Each outer roll of a tube bender turns on a fixed axle that drops into open notches, 15 mm wide, in two 6 mm side plates. From the middle of the machine the plates run from 53 to 59 mm on each side. The roll has two 20 mm bore bushes, centred 38.5 mm either side of the middle, whose outer flange faces are 90 mm apart; it carries 7.5 kN and must be kept from sliding sideways. Users lift axle and roll out together and drop them into another notch, then secure them with a spanner. Up to 98 mm from the middle is free on both sides. Four per machine come to 8,000 a year, for use in dusty shops.

The notch wants a thin neck and the bushes want 20 mm, so the axle is stepped. Its journal is ground to 19.97 mm. The necks are 14 mm; with 3,750 N acting 5 mm from the front shoulder they see 70 MPa, and the journal sees 84 MPa at the middle. C45 is ample.

At the rear, a 28 mm collar rests against the plate's inner face and an M14 nut outside draws it tight. One nut thus fixes the axle, and the front neck just lies in its notch with a little side play.

The collar also stops the roll on one side. On the other, a circlip groove holds a 1 mm shim, which leaves the flanges 0.5 mm of float. The front head is no bigger than the journal, so the roll slides on over it. Two flats, 17 mm apart, let a spanner hold it while the nut is tightened.

The model, in OpenSCAD:

```openscad
// Idler axle.

$fn = 96;

PLATE_T = 6;
GAP = 106;  // between the plates
FACE = GAP / 2 + PLATE_T;
EDGE = 0.5;
JOURNAL_PLAY = 0.03;  // f7, ground, in the bushes
SIDE_PLAY = 1;  // between the front plate and the head: room for the plate's paint and tolerance
BUSH_FLANGE_T = 1.5;
CLIP_20 = [19, 1.2, 2.6, 4, 2];  // DIN 471: groove, thickness, width, lug, plier hole
GROOVE_W = 1.3;
SHIM_T = 1;
WASHER_Y = FACE + SIDE_PLAY;
SHAFT_D = 20;
JOURNAL_D = SHAFT_D - JOURNAL_PLAY;
SLEEVE_L = 87;
SLEEVE_FLOAT = 0.25;
AXLE_HEAD_L = 8;
AXLE_HEAD_AF = 17;
AXLE_NECK_L = 9;
AXLE_M = 14;
AXLE_STUD = 24.5;
AXLE_CHAMFER = 1.5;
AXLE_COLLAR_D = 28;
FLANGE_Y = SLEEVE_L / 2 + BUSH_FLANGE_T + SLEEVE_FLOAT;  // the bushes' flanges run between that collar and a shim with a circlip
EPS = 0.01;

// A rod that runs upward from z = 0, with a chamfer at either end.
module rod(d, l, bottom = 0, top = 0) {
    hull() {
        cylinder(d = d - 2 * bottom, h = l / 2);
        translate([0, 0, bottom])
            cylinder(d = d, h = l - bottom - top);
        translate([0, 0, l / 2])
            cylinder(d = d - 2 * top, h = l / 2);
    }
}

// The ring of a DIN 471 groove in a 20 mm shaft; it runs upward from its place.
module clip_groove(place) {
    translate([0, 0, place])
        linear_extrude(GROOVE_W)
            difference() {
                circle(d = SHAFT_D);
                circle(d = CLIP_20[0]);
            }
}

module collar() {
    translate([0, 0, -GAP / 2])
        rod(AXLE_COLLAR_D, GAP / 2 - FLANGE_Y, bottom = EDGE, top = EDGE);
}

module journal() {
    translate([0, 0, -FLANGE_Y - EPS])
        rod(JOURNAL_D, FLANGE_Y + WASHER_Y - AXLE_NECK_L + EPS, top = EDGE);
}

module head() {
    translate([0, 0, WASHER_Y])
        rod(JOURNAL_D, AXLE_HEAD_L, bottom = EDGE, top = EDGE);
}

module stud() {
    translate([0, 0, -GAP / 2 - AXLE_STUD])
        rod(AXLE_M, WASHER_Y + GAP / 2 + AXLE_STUD + EPS, bottom = AXLE_CHAMFER);
}

// spanner flats
module flats() {
    for (side = [-1, 1])
        translate([side * (AXLE_HEAD_AF + SHAFT_D) / 2, 0, WASHER_Y + AXLE_HEAD_L / 2])
            cube([SHAFT_D, SHAFT_D, AXLE_HEAD_L + 2 * EPS], center = true);
}

module axle() {
    difference() {
        union() {
            collar();
            journal();
            stud();
            head();
        }
        clip_groove(FLANGE_Y + SHIM_T);
        flats();
    }
}

axle();
```
